A belt pouch for a small hammer needs its rear panel, which also has to close over the top. The tool is 168 mm long, 76 mm across the head and 21 mm thick, and weighs about 410 g; it goes in butt first.

Measure down from the top fold. The front panel is 72 mm wide and is sewn to this one along both sides, from 40 mm to 174 mm. With the tool in, it bulges to about 23 mm off this panel. It carries a closing patch, 25 × 20 mm, centred at 56 mm, whose mate goes on your panel. Tape binds the edges of the sides and the flap, and covers 7 mm of them; the foot has none. A belt loop, 84 × 38 mm, is sewn on behind, centred at 72 mm.

The foot of the pouch takes the tool's weight and must not rely on the side seams alone. Rain and abrasion are normal. We make 100,000 a year.

One strip of woven nylon, 1.5 mm thick and 72 mm wide, makes the back, the flap and the foot, so the top fold needs no joining seam. It is cut flat on a steel-rule die, and its folds are set over warm bars. The die leaves raw edges that fray, and the tape stops short of the foot, so the bottom edge and its tongue must be seared before they are sewn.

The top fold is a half round of about 12.5 mm inner radius, which lets the flap lie over the full pocket and both closing patches without a crease. The flap reaches 77 mm down. That covers the patch, which ends at 68.5 mm, and the 40 mm mouth with the hammer head across it. Its corners have a 27 mm radius, so the binding tape can follow them.

At the bottom a tongue 36 mm wide turns up over the foot and is sewn to the front panel with a 12 mm lap. The tool's weight then hangs on the panel itself as well as on the side seams.

CAD program (CadQuery, mm):

```python
"""Pouch back."""

import cadquery as cq

POUCH_L = 174
POUCH_W = 72
BACK_T, CLOTH_T, FLAP_L, FLAP_R = 1.5, 1, 77, 27
POCKET_H = 21.5
TUCK_W, TUCK_H = 36, 12  # the back is folded up over the foot, and sewn to it with this lap
TUCK = [(TUCK_W / 2, 0), (TUCK_W / 2 - 3, TUCK_H - 4), (TUCK_W / 2 - 9, TUCK_H)]
TUCK += [(-y, z) for y, z in TUCK[::-1]]
PATCH_T = 1.2
FLAP_Z = BACK_T + POCKET_H + CLOTH_T + 2 * PATCH_T
FOLD_X = (FLAP_Z + BACK_T) / 2

fold = POUCH_L - BACK_T

# Back, fold and flap
back = (
    cq.Workplane("XZ")
    .moveTo(fold, 0)
    .lineTo(FOLD_X, 0)
    .threePointArc((0, FOLD_X), (FOLD_X, FLAP_Z + BACK_T))
    .lineTo(FLAP_L, FLAP_Z + BACK_T)
    .lineTo(FLAP_L, FLAP_Z)
    .lineTo(FOLD_X, FLAP_Z)
    .threePointArc((BACK_T, FOLD_X), (FOLD_X, BACK_T))
    .lineTo(fold, BACK_T)
    .close()
    .extrude(POUCH_W / 2, both=True)
    .edges("|Z")
    .edges(">Z")
    .fillet(FLAP_R)
)

# Bend at the foot, and the lap above it
bend = (
    cq.Workplane("YZ", origin=(fold, 0, 2 * BACK_T))
    .moveTo(0, -1.5 * BACK_T)
    .rect(TUCK_W, BACK_T)
    .revolve(90, (0, 0), (-1, 0))
)
tuck = (
    cq.Workplane("YZ", origin=(POUCH_L, 0, 2 * BACK_T))
    .polyline(TUCK)
    .close()
    .extrude(BACK_T)
)

result = back.union(bend).union(tuck)
```
